This cap holds one round cage strut, 4.5 mm thick, down on the inner frame of a drone soccer ball. Take the strut's axis as the datum. The frame offers a half-round jaw below it, with an outer lip that stops 2.05 mm under the axis so that the strut can slide in from outside. Inboard is a flat recess 24.6 mm wide with 3.3 mm corners, which ends 17.6 mm from the axis; its floor lies 0.2 mm below the axis and its rim 2.5 mm above. Two M3 screws, 16 mm apart, pass 12.8 mm inboard. A collision lifts the strut with up to 50 N. The joint is opened for repairs in dry halls, and 10,000 caps are needed a year from two-part moulds without slides.

The screws can only sit inboard of the strut, so the cap works as a lever. It bears on a 1.2 mm wide heel at its inner end and on the strut at the other. Between them its underside rises from the floor, with about 0.1 mm under the screws. Tightening closes that gap, which squeezes the strut and then stops, so the bending stays limited.

The bore is 4.44 mm, just under the strut. The barrel round it is 7.8 mm across, which gives a 1.7 mm wall. A skirt reaches 1.65 mm below the axis on the outside, where the jaw's lip is low, and keeps the strut from leaving that way.

At the screw holes the plate is 2.6 mm thick and 17.2 mm wide net. The lift gives 50 x 12.8 / (17.2 x 2.6² / 6) = 33 MPa, which suits injection-moulded PA6-GF30. The outline is 24 mm wide, for 0.3 mm of play on each side of the recess.

CAD program (build123d, mm):

```python
"""Clamp cap. z = 0 is the top of its flat part; the strut's axis lies at x = 0. It bears on its heel and on the strut.
The screws spring it by 0.1 until it lies solid on the seat, which squeezes the strut and limits the stress."""

from math import acos, asin, atan, cos, degrees, radians, sin, sqrt
from build123d import *

M3_CLEAR = 3.4
CAGE_R = 197
RING_R = 19.5
STRUT_D = 4.5
HALF_EDGE = degrees(asin(2 / sqrt(58 + 18 * sqrt(5))))
CORNER_TILT = degrees(asin(sin(radians(HALF_EDGE)) / sin(radians(36))))
STRUT_TILT = degrees(acos(cos(radians(CORNER_TILT)) / cos(radians(HALF_EDGE))))
PANEL_TILT = degrees(atan(2))
CHORD_R = CAGE_R * cos(radians(HALF_EDGE)) + RING_R * sin(radians(HALF_EDGE))
HOOP_DROP = 32
HOOP_H = 7
CAP_IN = 176.5
CAP_W = 24
CAP_CORNER = 3
CLAMP_GAP = 0.4
CLAMP_HEEL = 1.2
CLAMP_BORE = STRUT_D - 0.06
BARREL_D = 7.8
SEAT_LIP = 2.05
CLAMP_SCREW_R = 181
CLAMP_SCREW_PITCH = 16
CLAMP_R = CHORD_R * sin(radians(PANEL_TILT + STRUT_TILT))
CLAMP_Z = HOOP_DROP - CHORD_R * cos(radians(PANEL_TILT + STRUT_TILT))


def rounded_plan(start, end, width, corner):
    with BuildSketch() as outline:
        with Locations((start, 0)):
            Rectangle(end - start, width, align=(Align.MIN, Align.CENTER))
        fillet(outline.vertices().group_by(Axis.X)[0], corner)
    return outline.sketch


heel, under, seat = CAP_IN - CLAMP_R, CLAMP_Z + CLAMP_GAP / 2, CLAMP_Z - CLAMP_GAP / 2
skirt = CLAMP_Z - SEAT_LIP + CLAMP_GAP
outline = rounded_plan(heel, BARREL_D, CAP_W, CAP_CORNER)
with BuildPart() as cap:
    with BuildSketch(Plane.XZ):
        with Locations((0, CLAMP_Z)):
            Circle(BARREL_D / 2)
        Polygon((heel, seat), (heel + CLAMP_HEEL, seat), (-BARREL_D / 2, under), (0, under), (0, 0), (heel, 0), align=None)
        Polygon((0, skirt), (BARREL_D / 2, skirt), (BARREL_D / 2, CLAMP_Z), (0, CLAMP_Z), align=None)
        Polygon((-BARREL_D / 2, under), (0, under), (CLAMP_BORE / 2, CLAMP_Z), (CLAMP_BORE / 2, skirt), (BARREL_D, skirt), (BARREL_D, -HOOP_H), (-BARREL_D / 2 - 0.5, -HOOP_H), align=None, mode=Mode.SUBTRACT)
        with Locations((0, CLAMP_Z)):
            Circle(CLAMP_BORE / 2, mode=Mode.SUBTRACT)
    extrude(amount=CAP_W / 2, both=True)
    with BuildSketch():
        add(outline)
    extrude(amount=HOOP_H, both=True, mode=Mode.INTERSECT)
    with Locations((CLAMP_SCREW_R - CLAMP_R, 0, 0)):
        with GridLocations(0, CLAMP_SCREW_PITCH, 1, 2):
            Hole(M3_CLEAR / 2, HOOP_H)

result = cap.part
```
